- A hand pulls a hot-swap power supply out of its cage by this part, with up to 80 N. In service it folds down flat against the front.
- Pivot: level, 9.6 mm ahead of the front wall and 37 mm above the case's underside.
- Two posts, 32 mm apart, 6.35 mm across, each with an upright slot 3 mm wide. Each post ends 2.9 mm beyond the pivot; the slot's floor is 3.5 mm behind it. A 2 mm pin crosses each slot, and a wave washer that works at 0.5 mm shares it.
- Two screw heads, 8 mm across and 3.5 mm high, sit on the wall 32 mm below the posts.
- Room: 23 mm each side of the middle, between a lamp and a thumb screw.
- Folded, it may stand 18 mm from the wall.
- Warm exhaust air blows past it. 20,000 a year.

Thin tongues, thick legs and rounded edges in one piece call for a casting, and 20,000 a year pays for the die. Zinc fills the 2.4 mm tongues and is strong enough. The handle is parted in its middle plane; only the pin holes are drilled, then it is painted black.

It is a U, 37.5 mm wide and 5 mm thick. The legs are 26.5 mm apart inside, and swung straight out the bar leaves 33 mm to the wall for fingers. The bar is 7 mm deep in the direction of pull. Taken as a beam on supports 32 mm apart, it sees 80 × 32 / 4 = 640 N·mm, about 20 MPa. Edges are rounded to 2 mm for the hand.

Each tongue leaves 0.6 mm of its slot for the washer. The full leg starts 4.6 mm from the pivot, since the post's end corners reach 4.3 mm. Folded, the handle stands 12.1 mm from the wall, and its back clears the screw heads.

CAD program (FreeCAD, mm):

```python
"""Handle. Hangs from its pivot, the y axis."""

import FreeCAD as App
import Part
from FreeCAD import Vector

FAN_HOLES = 32
POST_SLOT = 3
PIN_D = 2
HANDLE_DROP, HANDLE_T, HANDLE_LEG, HANDLE_BAR, HANDLE_R, TONGUE, TONGUE_L = 30.5, 5, 5.5, 7, 8, 2.4, 4.6
TONGUE_Y = (FAN_HOLES + POST_SLOT - TONGUE) / 2 - 0.03


def mirrored(*half):
    """The corners of an outline that is symmetric about its upright axis."""
    return [*half, *[(-u, v) for u, v in reversed(half)]]


outer, inner = (FAN_HOLES + HANDLE_LEG) / 2, (FAN_HOLES - HANDLE_LEG) / 2
corners = mirrored((inner, HANDLE_BAR - HANDLE_DROP), (inner, -TONGUE_L), (outer, -TONGUE_L), (outer, -HANDLE_DROP))
points = [Vector(-HANDLE_T / 2, u, v) for u, v in corners]
handle = Part.Face(Part.makePolygon(points + points[:1])).extrude(Vector(HANDLE_T, 0, 0))

for z, radius in ((HANDLE_BAR - HANDLE_DROP, HANDLE_R - 4), (-HANDLE_DROP, HANDLE_R)):
    edges = [
        e for e in handle.Edges
        if abs(e.CenterOfMass.x) < 0.1 and abs(e.CenterOfMass.z - z) < 0.1
    ]
    handle = handle.makeFillet(radius, edges)

edges = [
    e for e in handle.Edges
    if abs(e.CenterOfMass.x) > HANDLE_T / 2 - 0.1 and e.CenterOfMass.z < -TONGUE_L - 0.1
]
handle = handle.makeFillet(2, edges)

for side in (-1, 1):
    y = side * TONGUE_Y - TONGUE / 2
    arc = Part.Arc(Vector(-HANDLE_T / 2, y, 0), Vector(0, y, HANDLE_T / 2), Vector(HANDLE_T / 2, y, 0))
    sides = Part.makePolygon([
        Vector(HANDLE_T / 2, y, 0),
        Vector(HANDLE_T / 2, y, -TONGUE_L - 1),
        Vector(-HANDLE_T / 2, y, -TONGUE_L - 1),
        Vector(-HANDLE_T / 2, y, 0),
    ])
    tongue = Part.Face(Part.Wire([arc.toShape(), *sides.Edges])).extrude(Vector(0, TONGUE, 0))
    pin_hole = Part.makeCylinder((PIN_D + 0.2) / 2, TONGUE, Vector(0, y, 0), Vector(0, 1, 0))
    handle = handle.fuse(tongue.cut(pin_hole))

result = handle.removeSplitter()
Part.show(result)
```
